- Right-hand lengthwise beam of a spraying drone's frame, as seen from the nose.
- Datum, as y/z in mm: y aft of the rotors' centre, z above ground. Outer face 134 from the centre plane.
- Cross members butt on the inner face at −213/452, 210/367 and 361/330; four M5 each, at ±8.5/±14.
- Arm forks on the outer face, pivots −257/452 and 145/367: M4 at y −275, −241, 129, 163, z ±17 from the pivot. Leads pass each in a 25 mm grommet.
- Leg sockets outside: M4 at y −282 ±9.5, z 399 and 418; y 165 ±9.5, z 316 and 335.
- Arm clips outside: M4 at 5/392, 5/410, −110/409, −110/427.
- Tray ear inside: M4 at −293/442 and −293/462. Between ear and web lies a 4 mm doubler, tapped for the screws of the ear and the front leg socket.
- A 20 kg tank rests along a line through −190/476, falling 12° aft. Its belly reaches 112 from centre and blocks the inside.
- Bending from rotor thrust at the rear pivot: 109 N·m.
- 500 a year, outdoors.

Everything bolts to one flat web, so I make the girder from one sheet, laser-cut with all its holes and folded to a channel. 5052-H32 takes a bend with an inside radius equal to its 2.5 mm thickness, where 6061-T6 would be likely to crack.

Both flanges turn inward and follow the 12° slope: the upper one carries the tank, and the outside stays flat for forks and sockets. At 15 mm they end 119 mm from the centre, which leaves the belly 7 mm. The flanges stop short of the ends, where the web alone runs on to the front leg and the last cross member.

The weakest place is the rear lead hole, behind the end of the lower flange. There 109 N·m gives about 35 MPa in the web, so strength isn't the limit.

The tank hides the inside, so the rear socket and the clips get 5.4 mm holes for clinched M4 nuts, and their screws go in from outside. If the web's lower edge kept to the slope there, one nut of the rear socket, at 155.5/316, would be centred only 5.8 mm from it; a clinched M4 needs about 6.9, or the edge bulges and the nut holds poorly. So the edge steps down at y 140 and runs level at z 305 from there aft, which leaves 11 mm. Anodising guards the sheet against spray.

The part in CadQuery (millimetres):

```python
"""Right girder."""

import math
import cadquery as cq

FRONT_PIVOT_Y = -257
FRONT_Z = 452
REAR_PIVOT_Y = 145
REAR_Z = 367
GIRDER_X, GIRDER_T, GIRDER_FLANGE, GIRDER_SLOPE = 134, 2.5, 15, 12
GIRDER_TOP, GIRDER_BOTTOM = (-190, 476), (-235, 388)  # (y, z) on each sloping flange
TOP_FLANGE, BOTTOM_FLANGE = (5, 370), (35, 360)  # from and to, along the slope
WEB_X = GIRDER_X - GIRDER_T
MEMBERS = [(-213, FRONT_Z), (210, REAR_Z), (361, 330)]
PORTS = [(y, z) for y in (-8.5, 8.5) for z in (-14, 14)]
CABLE_HOLE = 25
CLIPS = [(5, FRONT_Z, -1), (-110, REAR_Z, 1)]  # y, z of the stowed tube, and the way to the screws
CLIP_SCREWS = (42, 60)
CLINCH_M4 = 5.4
FORK_SCREWS = [(v, z) for v in (-16, 18) for z in (-17, 17)]
EAR_SCREWS = [(-293, 442), (-293, 462)]
SOCKETS = [(-282, 385), (165, 302)]  # y, and z of the cup's top
SOCKET_HOLES = [(y, z) for y in (-9.5, 9.5) for z in (14, 33)]


def sin(degrees):
    return math.sin(math.radians(degrees))


def cos(degrees):
    return math.cos(math.radians(degrees))


def prism(points, x0, x1):
    """A polygon in (y, z), from x0 to x1; a third number rounds that corner."""
    body = cq.Workplane("YZ", origin=(x0, 0, 0)).polyline([p[:2] for p in points]).close().extrude(x1 - x0)
    for y, z, radius in (p for p in points if len(p) > 2):
        body = body.edges(cq.selectors.NearestToPointSelector(((x0 + x1) / 2, y, z))).fillet(radius)
    return body


SLOPE = cq.Vector(0, cos(GIRDER_SLOPE), -sin(GIRDER_SLOPE))
SLOPE_UP = cq.Vector(0, sin(GIRDER_SLOPE), cos(GIRDER_SLOPE))


def flange(root, way, length, leg, t):
    """A square bend of radius t with its leg, on the sheet's edge that starts at root (on the outer face) and runs down the slope; way is 1 on the upper edge, -1 on the lower."""
    r = 2 * t
    return (
        cq.Workplane(cq.Plane(origin=root, xDir=(-1, 0, 0), normal=SLOPE))
        .moveTo(0, 0)
        .threePointArc((r - r * cos(45), way * r * sin(45)), (r, way * r))
        .lineTo(leg, way * r)
        .lineTo(leg, way * t)
        .lineTo(r, way * t)
        .threePointArc((r - t * cos(45), way * t * sin(45)), (t, 0))
        .close()
        .extrude(length)
    )


def on_slope(start, along, up=0.0):
    point = cq.Vector(0, *start) + SLOPE * along + SLOPE_UP * up
    return point.y, point.z


def girder_web():
    """Outline in (y, z), without the flanges; the lower edge steps down at y 140, to leave the rear socket's nuts enough sheet."""
    bend = 2 * GIRDER_T
    return [
        (-305, 388, 4),
        (-305, 478, 4),
        on_slope(GIRDER_TOP, -33, -bend),
        on_slope(GIRDER_TOP, 380, -bend),
        (232, 392, 20),
        (378, 354, 4),
        (378, 305, 4),
        (140, 305, 4),
        (*on_slope(GIRDER_BOTTOM, 382, bend), 4),
        on_slope(GIRDER_BOTTOM, 24, bend),
    ]


def fork_screw_places():
    return [(y + way * v, z + dz) for y, z, way in ((FRONT_PIVOT_Y, FRONT_Z, -1), (REAR_PIVOT_Y, REAR_Z, 1)) for v, dz in FORK_SCREWS]


def socket_screw_places(sockets=SOCKETS):
    return [(y + dy, z + dz) for y, z in sockets for dy, dz in SOCKET_HOLES]


def clip_screw_places():
    return [(y, z + way * dz) for y, z, way in CLIPS for dz in CLIP_SCREWS]


def girder_nut_places():
    return socket_screw_places(SOCKETS[1:]) + clip_screw_places()


def girder_holes():
    """(diameter, y, z)"""
    return [
        *((5.5, y + dy, z + dz) for y, z in MEMBERS for dy, dz in PORTS),
        *((4.5, *p) for p in fork_screw_places() + socket_screw_places(SOCKETS[:1]) + EAR_SCREWS),
        *((CLINCH_M4, *p) for p in girder_nut_places()),
        (CABLE_HOLE, FRONT_PIVOT_Y, FRONT_Z),
        (CABLE_HOLE, REAR_PIVOT_Y, REAR_Z),
    ]


girder = prism(girder_web(), WEB_X, GIRDER_X)
for start, (a, b), way in ((GIRDER_TOP, TOP_FLANGE, 1), (GIRDER_BOTTOM, BOTTOM_FLANGE, -1)):
    root = (GIRDER_X, *on_slope(start, a, -way * 2 * GIRDER_T))
    girder = girder.union(flange(root, way, b - a, GIRDER_FLANGE, GIRDER_T))

holes = cq.Workplane("YZ")
for d, y, z in girder_holes():
    holes = holes.moveTo(y, z).circle(d / 2)
girder = girder.cut(holes.extrude(GIRDER_X))

result = girder
```
